Upright pivot for a hand-swung arm that carries a monitor and keyboard. Heights count from the friction face of the block that holds the pin.

1. Block: 16 mm bore from 0 down to −35, then a 20 mm recess at least 3 mm deep. The pin must neither turn nor pull out.
2. Arm: from 2 to 27, on two lined bushes of 16.02 mm bore.
3. Brass washers with a 16.2 mm bore, 2 mm thick, lie below and above the arm.
4. A disc spring pack with a 10.2 mm bore stands on the upper washer. It must be held at exactly 3 mm height by an M6 x 12 screw with a 1.6 mm washer.
5. Worst load: 64 N m of bending at the friction face.
6. A thousand a year.

Bending sets the size. At the friction face the pin is solid and 15.97 mm thick, so 64 000/400 mm³ = 160 MPa, about half the yield of plain C45. It is turned in one chucking, then seat and journal are ground in one setting so that they share an axis.

The seat is 16.03 mm, a press fit of 0.03 mm in the block. A 19 x 3 mm head bears under the block, so the springs cannot draw the pin out. If the seat ran square into the head, the grinding wheel would leave a fillet there that holds the head off the block and lowers the pin's end, by up to the fillet's radius. So a relief groove, 2 mm wide and 0.2 mm deep, parts the seat from the head and leaves 32 mm of press fit. The groove's corner radius is at most 0.2 mm, to stay clear of the bore's edge. The journal of 15.97 mm runs in the bushes with 0.05 mm of play.

The journal stops at 28 mm, inside the upper washer, so the springs press on the washer and not on the pin. A 10 mm neck guides them and ends at 32 mm. The screw tightens against that end, so the spring height comes from the pin and not from the fitter. The M6 thread is 13 mm deep.

The part in CadQuery (millimetres):

```python
"""Pivot pin."""

import cadquery as cq

PITCH = {3: 0.5, 4: 0.7, 5: 0.8, 6: 1.0, 8: 1.25}
LEAD_IN = 0.5  # chamfer on shaft ends and spigots
ARM_S = 25
WASHER_T = 2
PIN_D, PIN_PRESS, PIN_PLAY, PIN_SEAT, PIN_HEAD_D, PIN_HEAD_T, PIN_NECK_D, PIN_THREAD = 16, 0.03, 0.03, 35, 19, 3, 10, 13  # pivot pins
PIN_RELIEF_W, PIN_RELIEF_T = 2, 0.2  # grinding relief against the head: width and depth; corner radius 0.2 at most
SPRING_PACK_T = 3


def tap(body, d, deep):
    """A blind thread, with its core hole three pitches deeper."""
    return (
        body.faces(">Z").workplane().hole(d, deep)
        .faces(">Z").workplane().hole(round(d - PITCH[d], 1), deep + 3 * PITCH[d])
    )


def turned(*points):
    """A body of revolution about z through (radius, z) points."""
    return cq.Workplane("XZ").polyline(points).close().revolve(360, (0, 0, 0), (0, 1, 0))


PIN_JOURNAL = ARM_S + 1.5 * WASHER_T  # it ends inside the far washer
PIN_END = ARM_S + 2 * WASHER_T + SPRING_PACK_T  # the screw seats here, which sets the springs' load
PIN_PROFILE = [(PIN_HEAD_D / 2, -PIN_SEAT - PIN_HEAD_T), (PIN_HEAD_D / 2, -PIN_SEAT),
               ((PIN_D + PIN_PRESS) / 2 - PIN_RELIEF_T, -PIN_SEAT), ((PIN_D + PIN_PRESS) / 2 - PIN_RELIEF_T, PIN_RELIEF_W - PIN_SEAT),
               ((PIN_D + PIN_PRESS) / 2, PIN_RELIEF_W - PIN_SEAT), ((PIN_D + PIN_PRESS) / 2, -1), ((PIN_D - PIN_PLAY) / 2, 0),
               ((PIN_D - PIN_PLAY) / 2, PIN_JOURNAL - LEAD_IN), ((PIN_D - PIN_PLAY) / 2 - LEAD_IN, PIN_JOURNAL), (PIN_NECK_D / 2, PIN_JOURNAL), (PIN_NECK_D / 2, PIN_END)]

pin = turned((0, PIN_PROFILE[0][1]), *PIN_PROFILE, (0, PIN_END))
pin = tap(pin, 6, PIN_THREAD)

result = pin
```
